Under the heel of a walking robot's foot, two rubber pads touch the floor 75 mm to either side of the middle, and this part ties them rigidly to the foot's keel. The keel's upright rear face has an M6 thread in the middle, 18 mm above the floor, and two 6 mm dowels at ±13 mm on the same level that stand out 12 mm. The pads are 18 mm across and 6 mm high with an M4 × 8 mm stud, and must not work loose; at worst one of them carries the whole robot, 535 N. Two a year, used indoors on mats.

The load is bending: 535 N on a pad, 75 mm from the middle. I mill a 20 × 20 mm bar, 168 mm long with ends 26 mm high, from 20 × 30 mm flat stock of 6061, and hollow each half from below to save weight at the end of the leg. A 7 mm roof and 3.5 mm sides remain.

The worst section is the inner end of a hollow, 53 mm from the pad, with 28 N m. Its section modulus is about 590 mm³, which gives 48 MPa and leaves room for a hard heel strike.

One M6 screw pulls the bar against the keel, and the dowels keep it from turning. Their holes are 6.03 mm, so the bar slides onto both at once. The ends are solid blocks, 18 mm wide like the pads, with room for the M4 threads. An M3 set screw from the side locks each stud. The bar itself stays 8 mm off the floor. It is anodised against scuffing.

CAD program (CadQuery, mm):

```python
"""Heel bar.

The origin is the bar's middle, 18 mm above the floor; x points away from the keel, y along the bar, z up.
ANKLE_Z is the height of the ankle's axis above the floor, BAR_Z that of the bar's middle from this axis.
"""

import cadquery as cq

ANKLE_Z = 80
DOWEL_SLIP = 0.03  # a dowel is pressed into one piece; its hole in the other takes the stock oversize reamer, so that a pair goes in at once
LEAD = 0.5  # lead-in of bores, seats and spigots
PITCHES = {3: 0.5, 4: 0.7, 5: 0.8, 6: 1, 8: 1.25, 10: 1.5, 16: 1}
CLEARANCE = {3: 3.4, 4: 4.5, 5: 5.5, 6: 6.6}
BAR_W = 20
BAR_H = 20
BAR_HALF = 84
BAR_Z, BAR_PIN_Y, PAD_Y, PAD_H = -62, 13, 75, 6
BAR_END_R, PAD_LOCK_Z = 4, 5  # the end blocks' upper corners; a set screw locks each pad's stud so far over its seat
BAR_PIN = (6, 24)


def slip(dowel):
    """The diameter of the hole that a dowel slides into."""
    return round(dowel[0] + DOWEL_SLIP, 2)


BAR_PINS = [(y, 0) for y in (-BAR_PIN_Y, BAR_PIN_Y)]
PAD_Z_SEAT = PAD_H - ANKLE_Z - BAR_Z
PADS = [(0, y) for y in (-PAD_Y, PAD_Y)]
PAD_LOCKS = [(y, PAD_Z_SEAT + PAD_LOCK_Z) for y in (-PAD_Y, PAD_Y)]
bore = CLEARANCE[6]
pin_holes = slip(BAR_PIN)

w, h = BAR_W / 2, BAR_H / 2
seat = cq.Workplane("XY", origin=(0, 0, PAD_Z_SEAT))
side = cq.Workplane("YZ", origin=(w, 0, 0))

end_blocks = (
    seat.pushPoints(PADS)
    .box(BAR_W, 2 * (BAR_HALF - PAD_Y), h + BAR_END_R - PAD_Z_SEAT, centered=(True, True, False))
    .edges("|X and >Z")
    .fillet(BAR_END_R)
)

# hollow from below
hollows = (
    cq.Workplane("XY", origin=(0, 0, -h))
    .pushPoints([(0, -42), (0, 42)])
    .box(BAR_W - 7, 40, h + 3, centered=(True, True, False))
    .edges("|Z")
    .fillet(6.4)
)

bar = cq.Workplane("XY").box(BAR_W, 2 * BAR_HALF, BAR_H).union(end_blocks).cut(hollows)

bar = (
    bar.copyWorkplane(side)
    .cskHole(bore, bore + 2 * LEAD, 90)
    .copyWorkplane(side)
    .pushPoints(BAR_PINS)
    .cskHole(pin_holes, pin_holes + 2 * 0.3, 90)
)

# Threads at their major diameter; a blind one is drilled three pitches deeper.
bar = (
    bar.copyWorkplane(seat)
    .pushPoints(PADS)
    .circle(4 / 2)
    .cutBlind(10)
    .copyWorkplane(seat)
    .pushPoints(PADS)
    .circle((4 - PITCHES[4]) / 2)
    .cutBlind(10 + 3 * PITCHES[4])
    .copyWorkplane(side)
    .pushPoints(PAD_LOCKS)
    .circle(3 / 2)
    .cutBlind(-w)
)

result = bar
```
